- Insulating body of a 480 V pin busbar for five motor starters. Three conductors and a cover enter from below.
- Datum: middle of the foot; x along, y rearward, z up; mm.
- Fifteen pins, 2.6 × 1.2: x = -7.15, 0, 7.15 about five centres 22.5 apart. Legs at y 3.85 step 1.05 rearward from z 28.6.
- Starter funnels round the pins: z 15.8 to 28.8, centre y 3.5, 5.2 square narrowing to 4.5.
- Spines, 1.2 thick, tops at z 7.2: y -3, -0.55, 3. Legs of the first two rise 4.95 past and 6.75 before each centre, crossing at z 13.6 to 14.8.
- Cover: skirt 108.6 × 9.3, top z 7.2; barriers at y -1.78 and 0.68, up to z 13.7, may be notched. Its rim, 109.9 × 10.6 up to z 1.25, is ultrasonically welded into the body's wall all round, with 0.4 interference on each side.
- Between phases: 5.8 in air, 7.3 over surfaces.
- Pull: 50 N, possibly all on one rear-spine pin.
- Must self-extinguish. Room: 112.5 × 13. Yearly: 30,000.

Fifteen thin sleeves on a box open underneath, 30,000 times a year, call for injection moulding. PA6 V0 fills thin walls and puts itself out.

The mould opens along the sleeves, so long upright faces lean 0.5° or more. Walls and roof are 1.0 mm. Sleeves taper from 4.7 square to 4.25 × 4.13 to enter the funnels, leaving 0.63 mm side walls just under the rounded top edge.

The stepped pin is 1.05 + 1.2 = 2.25 mm deep, so the bore is 2.55. A 2.1 throat then guides the leg, and the mouth flares rearward to follow the step.

Ribs hang from the roof. Pairs 5 mm apart, joined by a front wall, box in each rear-spine leg, and their ends at z 7.2 seat that spine and the skirt. One pin's 50 N presses on two ends of 0.62 × 1.2 mm: 34 MPa. Cross walls part neighbouring groups and reach into the barriers' notches.

The part in build123d (millimetres):

```python
"""Housing."""

from math import radians, tan
from build123d import *

STARTERS = 5
STARTER_PITCH = 22.5
PIN_PITCH = 7.15
PIN_W = 2.6
PIN_H = 9.7
STRIP = 1.2
LENGTH = 110.8
DEPTH = 11.5
HEIGHT = 15.8
EDGE_R = 0.2
DRAFT = 0.5  # upright faces lean for the mould
WALL = 1.0
INSIDE_R = 0.5
ROOT_R = 0.25  # under the roof
SLEEVE_W = 4.7  # square at the root
SLEEVE_H = 13
SIDE_TAPER = 1
FRONT_TAPER = 2
PIN_PLAY = 0.2  # on each side of a pin
MOUTH_D = 2.2  # lets the S-bend slip through
LIP_H = 0.2  # land of the mouth's front lip
THROAT_D = 2.1  # under the lip
THROAT_SUNK = 0.8
FLARE = 0.45  # the mouth opens rearward with the S-bend
BORE_D = 2.55  # room for blade and leg on their way in
FUNNEL_H = 1.0  # leads the blade from bore to throat
ENTRY_W, ENTRY_H = 0.4, 0.6  # leads it from each side into the bore
RIB = 0.75  # at the root
CELL_W = 5  # two ribs so far apart and a wall shut in each leg of L2
CELL_Z = 8.5  # lower edge of that wall
STOP_H, STOP_AHEAD = 0.9, 0.35  # a low rib ends before each knee of L1 and L3
FLOOR = 1.0
PLAY = 0.2  # beside and under the spines, and between barriers and ribs
LEAD_IN = 0.2
BARRIER = 0.85  # at the root
NOTCH_Z = 10.6
SPINE_H = 6  # 7.2 mm2 for 25 A
SLOT_Y = 3  # front and rear slot, from the middle of the body
ROOF_Z = HEIGHT - WALL
SLEEVE_TOP = HEIGHT + SLEEVE_H
THROAT_Z = SLEEVE_TOP - THROAT_SUNK
LIP_Z = SLEEVE_TOP - LIP_H
TIP_Z = SLEEVE_TOP + PIN_H
FOOT_Z = FLOOR + PLAY  # the spines stay free of the floor, so the weld puts no force on the copper
SEAT_Z = FOOT_Z + SPINE_H  # spines and skirt meet the ribs here
SLOT_W = STRIP + 2 * PLAY
SLOT_PITCH = SLOT_W + BARRIER
MIDDLE_Y = SLOT_PITCH - SLOT_Y
GROUPS = [(k - (STARTERS - 1) / 2) * STARTER_PITCH for k in range(STARTERS)]
PHASES = {"L1": (-PIN_PITCH, MIDDLE_Y), "L2": (0, SLOT_Y), "L3": (PIN_PITCH, -SLOT_Y)}
SKEWS = {"L1": (0.4, 25), "L2": (0, 0), "L3": (-2.2, 45)}
ROOTS = {phase: x + SKEWS[phase][0] for phase, (x, _) in PHASES.items()}  # where the legs leave the spines
CROSS_WALLS = [group + (ROOTS["L3"] + STARTER_PITCH + ROOTS["L1"]) / 2 for group in GROUPS[:-1]]


def lean(height, angle=DRAFT):
    return height * tan(radians(angle))


def plan(z, inset=0):
    """Length and depth of the body at a height, less an inset all round."""
    grow = 2 * (lean(HEIGHT - z) - inset)
    return LENGTH + grow, DEPTH + grow


THROAT_Y = plan(THROAT_Z, WALL)[1] / 2  # its rear side runs on from the rear wall
LIP_Y = THROAT_Y + FLARE - MOUTH_D


def column(sections):
    """A tapered column through rectangles, each (height, y of its rear side, width, depth)."""
    with BuildPart() as part:
        for z, rear, width, depth in sections:
            with BuildSketch(Plane(origin=(0, rear - depth / 2, z))):
                Rectangle(width, depth)
        loft(ruled=True)
    return part.part


def sleeve():
    """One sleeve; its rear face runs on from the body's."""
    taper = column([(HEIGHT + h, DEPTH / 2 - lean(h), SLEEVE_W - 2 * lean(h, SIDE_TAPER),
                     SLEEVE_W - lean(h) - lean(h, FRONT_TAPER)) for h in (-WALL, SLEEVE_H)])
    with BuildPart() as part:
        add(taper)
        fillet(part.edges().filter_by_position(Axis.Z, HEIGHT, TIP_Z), EDGE_R)
    return part.part


def bore():
    """The way through one sleeve: entry, bore, funnel, throat and mouth."""
    width = PIN_W + 2 * PIN_PLAY
    to_roof = THROAT_Z - ROOF_Z
    steps = [(to_roof + 2 * ROOT_R, width + 2 * ENTRY_W, BORE_D), (to_roof - ENTRY_H, width, BORE_D),
             (FUNNEL_H, width, BORE_D), (0, width, THROAT_D)]
    below = [(THROAT_Z - h, THROAT_Y + lean(h), w + 2 * lean(h), d + 2 * lean(h)) for h, w, d in steps]
    flare = [(z, THROAT_Y + FLARE * (z - THROAT_Z) / THROAT_SUNK) for z in (LIP_Z, SLEEVE_TOP)]
    return column(below + [(z, rear, width, rear - LIP_Y) for z, rear in flare])


def ribs():
    """What hangs from the roof, each (places along the row, width, front, rear, lower edge)"""
    in_wall = (DEPTH - WALL) / 2
    bore_front = THROAT_Y - BORE_D - lean(THROAT_Z - ROOF_Z)
    cell_sides = [group + hand * CELL_W / 2 for group in GROUPS for hand in (-1, 1)]
    return [
        # A cell shuts in the middle leg of each group; its sides are the seat of L2 and of the skirt
        (cell_sides, RIB, bore_front - RIB, in_wall, SEAT_Z),
        (GROUPS, CELL_W, bore_front - RIB, bore_front, CELL_Z),
        # The skirt's seats along the front wall
        (cell_sides, RIB, -in_wall, STRIP / 2 - SLOT_Y, SEAT_Z),
        # A cross wall between each two groups reaches into the barriers' notches
        (CROSS_WALLS, RIB, -in_wall, in_wall, NOTCH_Z + PLAY),
        # Stops that place L1 and L3 until the cover is on
        *[([group + ROOTS[phase] for group in GROUPS], RIB, -in_wall, PHASES[phase][1] - STOP_AHEAD, ROOF_Z - STOP_H)
          for phase in ("L1", "L3")],
    ]


one_sleeve, one_bore = sleeve(), bore()
pins = [(group + x, 0) for group in GROUPS for x, _ in PHASES.values()]
with BuildPart() as housing:
    with BuildSketch():
        Rectangle(*plan(0))
    extrude(amount=HEIGHT, taper=DRAFT)
    fillet(housing.edges().filter_by_position(Axis.Z, FLOOR, TIP_Z), EDGE_R)
    with Locations(pins):
        add(one_sleeve)
    # Room for the combs, open underneath
    with BuildSketch():
        RectangleRounded(*plan(0, WALL), INSIDE_R)
    extrude(amount=ROOF_Z, taper=DRAFT, mode=Mode.SUBTRACT)
    fillet(housing.edges().filter_by_position(Axis.Z, ROOF_Z - PLAY, ROOF_Z + PLAY), ROOT_R)
    chamfer(housing.faces().sort_by(Axis.Z)[0].inner_wires()[0].edges(), LEAD_IN)
    with Locations(pins):
        add(one_bore, mode=Mode.SUBTRACT)
    for places, width, front, rear, edge_z in ribs():
        with BuildSketch(Plane.XY.offset(ROOF_Z)):
            with Locations([(x, (front + rear) / 2) for x in places]):
                Rectangle(width, rear - front)
        extrude(amount=edge_z - ROOF_Z, taper=DRAFT)

result = housing.part
```
